Inside a turbomolecular pump, fixed blade discs and spacer rings are stacked in turn round the rotor. Design one ring near the inlet. Datum: the underside of its blade disc; heights are upward.
- The disc comes in two halves, slid in from the sides; rim 186 mm outside, 178 inside, 12 mm thick. The ring must hold the halves together, centred and pinched.
- The next disc rests on this ring at 30 mm.
- Rotor blades, 176 mm across, sweep from 13 to 29 mm; keep 1 mm from their tips.
- The ring below ends in a nose 186 mm across, rising the last 2.5 mm to the datum. The ring above has a matching skirt, bore 186.08, reaching down to 28 mm.
- Casing bore: 195 mm.
- Chlorine, 120 °C bake; it should help to stop a burst blade.
- 500 a year.

Each ring locates the next, so fits matter more than strength. I turn it from 6061-T6, with steps that can be cut in one chucking, and plate it with black nickel, which resists chlorine and takes up the rotor's radiated heat.

A skirt with a bore of 186.08 mm drops over both stator halves and 2 mm further, onto the nose of the ring below. That closes the halves and centres everything with 0.04 mm of play on the radius. A shoulder at 12 mm pinches the rims.

Above it the bore is 178 mm, 1 mm from the blade tips. The top repeats the nose: 186 across and 2.5 mm high. The next skirt reaches down only 2, so 0.5 stays open and the force passes through the stator rims.

Outside it is 194 mm, 0.5 clear of the casing. Beside the rotor blades this leaves 8 mm of wall, up to a height of 24, to slow a fragment.

CAD program (build123d, mm):

```python
"""Upper spacer."""

from collections import namedtuple
from build123d import *

Stage = namedtuple("Stage", "hub_r angle blade_t rotor_h rotor_blades stator_h stator_blades rim_t")
EDGE = 0.5
SLIP = 0.04
TIP_R = 88
BLADE_GAP = 1
RIM_R = 93
SPACER_R = 97
NEST = 2
SHROUD_R, SPACER_STEP, BEAD_ROOM = TIP_R + BLADE_GAP, NEST + 0.5, 3.5
UPPER = Stage(46, 40, 1.2, 16, 20, 12, 24, 12)


def section(*corners):
    """Half section of a turned piece. A corner is (r, z), or (r, z, chamfer or fillet, size)."""
    with BuildSketch(Plane.XZ) as sketch:
        Polygon(*[corner[:2] for corner in corners], align=None)
        for r, z, blend, size in (corner for corner in corners if len(corner) > 2):
            blend(sketch.vertices().sort_by_distance((r, z))[0], size)
    return sketch.sketch


stage = UPPER

top = stage.stator_h + stage.rotor_h + 2 * BLADE_GAP
with BuildPart() as ring:
    revolve(section((RIM_R + SLIP, -NEST, chamfer, EDGE), (SPACER_R, -NEST), (SPACER_R, top - SPACER_STEP, chamfer, BEAD_ROOM), (RIM_R, top - SPACER_STEP),
                    (RIM_R, top, chamfer, 0.3), (SHROUD_R, top), (SHROUD_R, stage.rim_t), (RIM_R + SLIP, stage.rim_t)))

result = ring.part
```
